Four push keys for a servo drive's front panel, pressed by hand, indoors. I'd like a single part that drops in from behind before the circuit board.

Datum: the middle of the key row on the panel's outer face, x right, y inward, z up. The panel is crowned to a 226 mm radius. Its openings are 8.5 mm high: a round-ended one across x ±10.25, and on each side another from x 11.55, hollowed to match, out to a round end at 22.55. The panel's flat inner seat is at y 3.5. The board is at y 10, with four switches at x ±5.3 and ±17, 6 mm square and 9 mm wide over their solder tabs, whose buttons end at y 5 and need 1.6 N. Lamps below come up to z −5.6, and a display above starts at z 7.5. 12,000 a year.

Silicone lets one piece be both keys and springs, so it is pressed in a single mould, parted at the front of the mat.

The mat is 1 mm thick and 49 × 10.6 mm. It lies against the panel's seat and keeps clear of lamps and display. Keys rise from it through the openings with 0.25 mm of play all round, and stand 0.6 mm proud of the crowned face so a finger finds them. The middle opening holds two keys, parted by a 0.8 mm slit.

Five legs reach back to the board at y 10, between and beside the switches. They hold the mat against the panel, so pressing one key bends the rubber there and leaves its neighbours alone. A plunger 3 mm across behind each key stops 0.25 mm short of its switch, so no switch is held down at rest.

The middle leg is too tight as drawn. The tabs of the two inner switches leave 10.6 − 9 = 1.6 mm between them, and the leg is 1.4 mm wide: 0.1 mm a side, less than the keys' 0.25 mm of play, and nothing for the solder. The tabs begin 1.9 mm above and below the row's middle and the leg reaches 2.25 mm, so its ends can stand on them instead of on the board. It must become a round leg 2.7 mm across, which stops 0.55 mm short of the tabs and has nearly the same section, 5.7 mm² against 5.9.

The part in CadQuery (millimetres):

```python
"""Keypad. Origin: 168 mm below the middle of the key row, at the crown of the panel's outer face; x right, y inward, z up."""

import cadquery as cq

CROWN_R = 226
KEYS_Z, KEYS_H, KEYS_INNER, KEYS_OUTER, KEYS_WEB, KEYS_PROUD = 168, 8, 10, 22.3, 1.8, 0.6
SWITCH_X, SWITCH_H = (-17, -5.3, 5.3, 17), 5
KEYPAD_Y, KEYPAD_T, KEYPAD_W, KEYPAD_H, PLUNGER_GAP = 3.5, 1, 49, 10.6, 0.25
DISPLAY_Y = 10


def front(y):
    """The plane at y, centred on the key row, with x and z as its coordinates; it faces outward."""
    return cq.Workplane("XZ", origin=(0, y, KEYS_Z))


back = KEYPAD_Y + KEYPAD_T
depth = back + 2

# Up and down in the middle; mode and enter beside them, hollowed to match
side_keys = (
    front(back)
    .slot2D(2 * KEYS_OUTER, KEYS_H)
    .extrude(depth)
    .cut(front(back).slot2D(2 * (KEYS_INNER + KEYS_WEB), KEYS_H + 3 * KEYS_WEB).extrude(depth))
    .edges("|Y")
    .filter(lambda e: abs(e.Center().x) < KEYS_INNER + KEYS_WEB)
    .fillet(0.4)
)
middle_keys = (
    front(back)
    .slot2D(2 * KEYS_INNER, KEYS_H)
    .extrude(depth)
    .cut(front(back).rect(0.8, 2 * KEYS_H).extrude(depth))
)
crown = (
    cq.Workplane("XY", origin=(0, CROWN_R, KEYS_Z - KEYS_H))
    .circle(CROWN_R + KEYS_PROUD)
    .extrude(2 * KEYS_H)
)
keys = side_keys.union(middle_keys).intersect(crown)

pad = front(KEYPAD_Y).rect(KEYPAD_W, KEYPAD_H).extrude(-KEYPAD_T).edges("|Y").fillet(0.6)

# legs on the board, between the switches
legs = (
    front(back)
    .pushPoints([(x, 0) for x in (-KEYS_OUTER - 1, -KEYS_INNER - 1, 0, KEYS_INNER + 1, KEYS_OUTER + 1)])
    .slot2D(4.5, 1.4, 90)
    .extrude(back - DISPLAY_Y)
)

# plungers
plungers = (
    front(back)
    .pushPoints([(x, 0) for x in SWITCH_X])
    .circle(1.5)
    .extrude(back - (DISPLAY_Y - SWITCH_H - PLUNGER_GAP))
)

result = pad.union(keys).union(legs).union(plungers)
```
